Robot body, left flank, 1,000 a year: a cover from the door round to the rear. It carries only itself, but luggage knocks it and it is wiped daily.

Datum: the body's axis, x right (so yours is negative), y forward, heights from the floor, angles from the right. Skin radius 225.

- Door leaf: ends at 132.3 degrees and swings outward.
- Rear strip: 70 wide, centred on the rear, its top at 896. Up to 890, lips behind your edge reach to x -43, at radius 221.7.
- Below: a groove between radius 221 and 225.25, floor at 289.
- Above: the head's cover meets you on a line at 968 high at y 0, falling 9 degrees forward, but nowhere under 952. At the rear a tongue of the cover, as wide as the strip, comes down to the strip's top.
- Two decks, radius 218.5, with upper faces at 692 and 956. M4 threads: (-187, 94) on the lower; (-108, -180), (-173, -115) and (-207, -5) on the upper. Screws are driven from above.

A curved cover over 600 mm high needs holding at the top and only guiding below. I screw it with three lugs to the upper deck and one, near the door's edge, to the lower deck. Its foot hangs free in the groove at 291.5, 2.5 mm above the floor, so the plastic can grow with warmth.

The skin is 3 mm ABS from 133 degrees, which leaves the door leaf nearly 3 mm, round to x -35.8 at the rear. There it lies over the strip's lips by 7 mm, so the seam with the strip shows no gap. Above the lips, beside the tongue of the head's cover, nothing lies behind the seam and its 0.8 mm stays open. The top edge follows the given line, with a 20 mm corner next to that tongue.

Three upright ribs stop 0.4 to 0.8 mm short of the decks' rims, measured at the nearer corner of each flat tip. A knock at a deck's height bends the skin by that much and then bears on metal. Between the decks, and over the 400 mm from the lower one down to the groove, nothing but the strip's lips at the rear edge lies so close behind, and the skin bends further.

The mould opens sideways. The cylinder's own curve gives the skin its draft, and the lugs and ribs are drafted the same way.

The part in CadQuery (millimetres):

```python
"""Left shell."""

import math
import cadquery as cq

BODY_R = 225
WALL = 3  # all large mouldings
INNER_R = BODY_R - WALL
HEIGHT = 1050
SEAM = 0.8  # gap between two covers
DRAFT = 0.012  # slope of the lugs' upper and lower faces
RING_Z = (272, 298)
BAND_MID = 690
STRIP_W = 70
EDGE_Z, EDGE_FALL, EDGE_CORNER = 968, 9, 20  # white edge: height at the side, fall toward the front, corner at the tongue
JAMB = 47  # angle of the door opening's edge
DOOR_TOP = 952
LUG_W, LUG_SLOT = 20, 4.5
SHELL_LUGS = [(108, -180), (173, -115), (207, -5)]  # screws in the top deck
JAMB_LUG = (187, 94)
SHELL_RIB_YS = (-140, -40, 80)
SHELL_FOOT = 291.5
PLATE_R = 218.5  # both decks
DECK_T = 4
MID_DECK_Z = BAND_MID - DECK_T / 2
TOP_DECK_Z = DOOR_TOP
HEAD_FLOOR = TOP_DECK_Z + DECK_T


def arc_wall(radii, heights, angles):
    """A piece of tube about z."""
    return (
        cq.Workplane("XZ")
        .moveTo(radii[0], heights[0])
        .lineTo(radii[1], heights[0])
        .lineTo(radii[1], heights[1])
        .lineTo(radii[0], heights[1])
        .close()
        .revolve(angles[1] - angles[0], (0, 0, 0), (0, 1, 0))
        .rotate((0, 0, 0), (0, 0, 1), angles[0])
    )


def wedge(tip, across, length, width, angle):
    """Plan corners of a drafted piece that widens from its tip to its full width at the root."""
    root_half = width / 2
    tip_half = root_half - length / math.tan(math.radians(angle))
    return [
        (tip, across - tip_half),
        (tip + length, across - root_half),
        (tip + length, across + root_half),
        (tip, across + tip_half),
    ]


def wall_core():
    """The round space that lugs and ribs fill, to just inside the wall."""
    return cq.Workplane("XY").circle(INNER_R + 1).extrude(HEIGHT, both=True)


def lug(screw, z):
    """A drafted lug from a cover's wall in to a screw, with an open slot. z is the underside, which lies on the plate."""
    along, across = screw
    tip, rim = along - 7, math.sqrt(PLATE_R**2 - max(abs(across) - LUG_W / 2, 0) ** 2)
    plan = (
        cq.Workplane("XY", origin=(0, 0, z))
        .polyline(wedge(tip, across, BODY_R - tip, LUG_W + 4, 88))
        .close()
        .extrude(2 * WALL, both=True)
    )
    slot = (
        cq.Workplane("XY", origin=(tip, across, z))
        .slot2D(2 * (along - tip) + LUG_SLOT, LUG_SLOT)
        .extrude(2 * WALL, both=True)
    )
    return (
        cq.Workplane("XZ", origin=(0, 0, z))
        .polyline(
            [(x, (rim - x) * DRAFT) for x in (tip, BODY_R)]
            + [(x, WALL - (along - x) * DRAFT) for x in (BODY_R, tip)]
        )
        .close()
        .extrude(BODY_R, both=True)
        .intersect(plan)
        .cut(slot)
        .intersect(wall_core())
    )


def upright_rib(across, heights, radius):
    """A thin upright rib on a cover's wall that reaches in to a radius, drafted along the pull."""
    tip = math.sqrt(radius**2 - across**2)
    return (
        cq.Workplane("XY", origin=(0, 0, heights[0]))
        .polyline(wedge(tip, across, 24, 2.4, 89))
        .close()
        .extrude(heights[1] - heights[0])
        .intersect(wall_core())
    )


def shell_room():
    """What the right shell may fill: all under the falling white edge and beside the rear strip."""
    fall = math.radians(EDGE_FALL)
    outline = (
        cq.Sketch()
        .push([(STRIP_W / 2 + SEAM + 400 / 2, 850 / 2)])
        .rect(400, 850)
        .reset()
        .vertices()
        .fillet(EDGE_CORNER)
    )
    beside_door = cq.Workplane("XY", origin=(200, 200, DOOR_TOP)).rect(250, 400).extrude(-700)
    return (
        cq.Workplane(cq.Plane((0, 0, EDGE_Z), (1, 0, 0), (0, math.cos(fall), -math.sin(fall))))
        .placeSketch(outline)
        .extrude(450, both=True)
        .union(beside_door)
    )


def make_right_shell():
    shell = arc_wall((INNER_R, BODY_R), (SHELL_FOOT, HEIGHT), (-90, JAMB)).intersect(shell_room())
    for screw in SHELL_LUGS:
        shell = shell.union(lug(screw, HEAD_FLOOR))
    shell = shell.union(lug(JAMB_LUG, MID_DECK_Z + DECK_T))
    for y in SHELL_RIB_YS:  # a knock presses them against the rims of the decks
        shell = shell.union(upright_rib(y, (RING_Z[1] + 8, HEAD_FLOOR - 1), PLATE_R + 0.9))
    return shell


def make_left_shell():
    return make_right_shell().mirror("YZ")


result = make_left_shell()
```
